A fire monitor's swivels have to come off their aluminium water pipes for repair, and this part is the pipe's half of that joint. From the swivel's flat end face, a nose 79.8 mm across with an O-ring reaches 16 mm into it, and a 6 mm pin stands out 7 mm at a radius of 53 mm; a union nut, 117.8 mm clear inside its thread, pulls from behind with a lip whose bore is 110.6 mm. One pipe is 110 mm outside and 90 inside, the other 89 and 77; the joint sees 10 bar (15 on test), 340 N m of bending and 90 N m of twist, and 200 are made a year.

Both pipes are aluminium, so the socket is 6061, turned from hollow bar and welded on. One shape fits both: the rear end is 110 mm outside, and its 70 mm bore opens to 76 with a chamfer.

The nut's lip pulls on a collar 117.4 mm across and 12 mm thick, which just passes inside the nut's thread. Pressure at 10 bar lifts with 5.0 kN, and the bending adds as much at one edge as another 12 kN would all round. The narrow shelf behind the collar then sees about 15 MPa, before the nut's preload.

The seal is radial, in an 80 mm bore 17 mm deep, so it doesn't depend on how hard the nut is tightened. A 6.1 mm hole, 8 mm deep, takes the pin, which carries the twist. The part is 40 mm long, which keeps the weld 23 mm from the seal bore. Face, bore and pin hole are finished after welding. The nut is slipped on from behind before the part is welded, since its lip can't pass the collar. To free the swivel it slides back 16.5 mm, and its lip then reaches 2.5 mm past the weld. On the 110 mm pipe the lip has only 0.3 mm of room all round, so an undressed bead would stop it: that weld is ground flush with the pipe, until the nut slides over it, before the face is finished. The 3 mm chamfer round the rear end keeps weld metal below the ground surface.

The part in FreeCAD (millimetres):

```python
"""Socket. The union nut draws its collar against a swivel housing, whose pin clocks it; the seal is radial."""

import FreeCAD as App
import Part
from FreeCAD import Vector

RISER_D = 110
WATER_BORE = 66
SOCKET_L = 40  # the nut slides back over the weld at this end, which is ground flush on the 110 mm pipe
SOCKET_COLLAR = (117.4, 12)
UNION_PIN_AT = (0, -53)
UNION_PIN_HOLE = (6.1, 8)
SEAL_BORE = 80
LINER_NOSE = 16


def turned(*points):
    """Revolves a half section of (diameter, height) or (diameter, height, chamfer) about the Z axis."""
    plain, outline = [Vector(p[0] / 2, 0, p[1]) for p in points], []
    for k, (p, here) in enumerate(zip(points, plain)):
        beside = (plain[k - 1], plain[(k + 1) % len(plain)])
        outline += [here + (other - here).normalize() * p[2] for other in beside] if len(p) > 2 else [here]
    section = Part.Face(Part.makePolygon(outline + [outline[0]]))
    return section.revolve(Vector(0, 0, 0), Vector(0, 0, 1), 360)


def drilled(d, depth, mouth):
    """A blind hole down from the mouth; it ends in the drill's point."""
    point = 0.3 * d
    bore = Part.makeCylinder(d / 2, depth, mouth - Vector(0, 0, depth))
    tip = Part.makeCone(0, d / 2, point, mouth - Vector(0, 0, depth + point))
    return bore.fuse(tip)


SOCKET_SECTION = [(WATER_BORE + 4, -SOCKET_L, 3), (RISER_D, -SOCKET_L, 3), (RISER_D, -SOCKET_COLLAR[1]), (SOCKET_COLLAR[0], -SOCKET_COLLAR[1], 0.3), (SOCKET_COLLAR[0], 0, 0.5),
                  (SEAL_BORE, 0, 1.5), (SEAL_BORE, -LINER_NOSE - 1), (WATER_BORE + 4, -LINER_NOSE - 1)]

socket = turned(*SOCKET_SECTION)
socket = socket.cut(drilled(*UNION_PIN_HOLE, Vector(*UNION_PIN_AT, 0)))

result = socket
Part.show(result)
```
